- The axle on which a crank's handgrip spins, fixed for good to the crank's arm.
- The grip is a plastic tube 66 mm long, 16 mm outside, with a 10 mm bore. It must turn freely and stay on.
- The arm is a steel plate 5 mm thick with a 7 mm hole. The axle stands square to it.
- The hand pushes sideways at the grip's middle: about 60 N in use, 150 N when the crank is forced against a stop.
- Handled daily in a bedroom, so no sharp end.
- 2,000 a year.

Axle, end stop and fixing can be one piece, a shoulder rivet. It is cold headed in soft C10C steel, which lets the tail be upset cold, and zinc plated.

The shoulder is 9.6 mm across for the 10 mm bore, and 67 mm long for a 66 mm grip, so setting the rivet can't pinch the grip. A 15 mm head, 3 mm thick with a bevelled rim, keeps the grip on. The tail is 6.7 mm for the arm's 7 mm hole. Behind the plate it is upset to 10 mm across and 2.5 mm thick, which draws the shoulder hard against the arm.

The tail is the weak place. If it took the whole 150 N at 33.5 mm by itself, the stress would be 170 MPa, but the shoulder's seat on the plate shares the load.

The model, in FreeCAD:

```python
"""Grip rivet."""

import FreeCAD as App
import Part
from FreeCAD import Vector

PLATE = 5                    # thickness of the crank's arm
PLAY = 0.4                   # off the shoulder's diameter, so that the grip turns freely
GAP = 0.5                    # between faces that pass each other
AXLE_D, RIVET_TAIL = 10, 7
GRIP_LENGTH = 66


def turned(*points):
    """A round piece from its half profile (r, z)."""
    outline = [Vector(r, 0, z) for r, z in points]
    face = Part.Face(Part.makePolygon(outline + outline[:1]))
    return face.revolve(Vector(0, 0, 0), Vector(0, 0, 1), 360)


def rivet_profile(length):
    """A shoulder rivet: the shoulder ends at z = 0, the tail is upset behind the plate."""
    r, tail, upset = (AXLE_D - PLAY) / 2, RIVET_TAIL / 2 - 0.15, 5
    body = [(tail, 0), (r, 0), (r, length), (7.5, length), (7.5, length + 2), (6.5, length + 3), (0, length + 3)]
    return [(0, -PLATE - 2.5), (upset, -PLATE - 2.5), (upset, -PLATE), (tail, -PLATE), *body]


result = turned(*rivet_profile(GRIP_LENGTH + 2 * GAP))
Part.show(result)
```
